An information display has to hang from a steel roof bar inside a passenger shuttle. The display is 325 × 195 × 30 mm, weighs 1.3 kg and has four M4 threads, 9 mm deep, on a 75 mm square in its back. Taking the display's middle as datum, the bar is a 30 mm square tube with a 2 mm wall, runs level across the vehicle, and has its centre 65 mm higher; the display hangs on the bar's cabin side. Road shocks reach 5 g in any direction. Ten are needed a year, for a dry cabin between 0 and 50 °C.

At 5 g the display pulls with 1.3 × 9.81 × 5 = 64 N. Its middle is 50 mm below the bar's underside, so the arm bends with 3.2 N m: about 7 MPa in a plate 104 mm wide and 5 mm thick. Strength decides nothing here; a flat plate is enough, and 5 mm welds to the bar without warping much.

It is laser-cut from S355, the simplest match for a steel bar, and needs no fold. The plate reaches 75 mm above the display's middle, so it laps 25 of the bar's 30 mm and leaves a ledge for the weld, a fillet whose legs are 2 mm, no more than the tube's wall. Below, it ends 52 mm under the middle, just past the lower screws.

Four 4.5 mm holes sit on the 75 mm square. An M4 × 12 screw from behind has 7 mm left for the thread, short of its 9 mm depth. The upper screw heads stay clear below the bar. Corners are rounded to 8 mm.

The part in OpenSCAD (millimetres):

```openscad
// Screen arm. Welded to the middle of the roof bar, here called brow bar, behind the rear riders and level with their heads. Its origin is the middle of the screen's back; y points up and z into the cabin.

$fn = 96;

BROW_BAR_Z = 1715;
CHEEK = 5;
SCREEN_Z = 1650;
VESA = 75;

// The corners and their mirror image about the v axis.
function both_ways(corners) = [
    each corners,
    for (k = [len(corners) - 1 : -1 : 0]) [-corners[k][0], corners[k][1]]
];

module arm() {
    translate([0, 0, -CHEEK])
        linear_extrude(CHEEK)
            difference() {
                offset(r = 8)
                    offset(delta = -8)
                        polygon(both_ways([[52, -52], [52, BROW_BAR_Z + 10 - SCREEN_Z]]));
                for (x = [-VESA / 2, VESA / 2], y = [-VESA / 2, VESA / 2])  // VESA 75
                    translate([x, y])
                        circle(2.25);
            }
}

arm();
```
